The positive pole of an instrument's coin cell is its can, and this part must reach it from the side. Distances are from the cell's axis, heights from the circuit board below.

- The cell is 16 mm across. Its straight side lies between 3.8 and 6.6 mm high.
- The user drops the cell in from above, so the part must give way by itself.
- A plastic well, 16.4 mm across, surrounds the cell. A gap in its wall, 6.1 mm wide, is open out to 10.5 mm.
- The battery cover's inner face passes at 7.9 mm.
- The part is soldered to the board outside the well. A housing rib, 1.2 mm thick, presses on it there at 16 mm.
- Contact force about 1.5 N, at microamps.
- Yearly need: 2,000.

A cell pushed down past a spring needs a lead-in, so the strip leans in to the can and then turns out again. With the cell in, the kink touches the can about 4.6 mm up, within its straight side. Above it the end flares outwards by 1 mm and stops 7.3 mm up. The cell lifts it to about 7.5 mm, just under the cover.

The foot is 5 mm long, from 17.5 to 12.5 mm, which gives room for solder and for the housing's rib. The strip is 3.5 mm wide and passes the gap with 1.3 mm on each side.

I choose phosphor bronze 0.2 mm thick, blanked, formed and nickel plated. The spring is short, and 0.3 mm strip would be 3.4 times as stiff, so small errors in position would change the force far more. At 1.5 N the bend by the foot sees about 1.5 x 4.5 / 0.023 = 290 MPa, which is fine for spring-hard strip.

The program draws the strip in its free shape, as it is formed. With the free kink just at the can it would press with almost no force, as the cell can move 0.2 mm away in its well. So from the bend by the foot, the whole leg leans about 7 degrees further in than that, which puts the free kink 7.4 mm from the axis. From there the strip gives about 0.27 mm per newton (E = 110 GPa), so 1.5 N takes 0.4 mm, and the play adds 0.2 mm. Pressed back by the cell, the kink touches the can about 4.6 mm up, still within its straight side. The free flare's end stands at 8.4 mm, still outside the can's edge.

CAD program (build123d, mm):

```python
"""Plus contact, drawn in its free shape, as formed.

x is the distance from the cell's axis, y the height. y = 0 is the middle of the foot's thickness, 0.1 mm above the board.
"""

from build123d import *

CELL_D = 16
PLUS_T = 0.2
CONTACT_W = 3.5
# The kink's face stands 0.6 mm inside the can's side: 0.2 mm for the cell's play, 0.4 mm for 1.5 N
PLUS_CONTACT = [(17.5, 0), (12.5, 0), (9.2, 0.6), (CELL_D / 2 - 0.55, 4.2), (8.5, 7.15)]
points = PLUS_CONTACT
thickness = PLUS_T
width = CONTACT_W

with BuildPart() as part:
    with BuildLine() as path:
        FilletPolyline(*points, radius=2.5 * thickness)
    with BuildSketch(Plane(points[0], x_dir=(0, 0, 1), z_dir=Vector(points[1]) - Vector(points[0]))):
        Rectangle(width, thickness)
    sweep(path=path.wire())

result = part.part
```
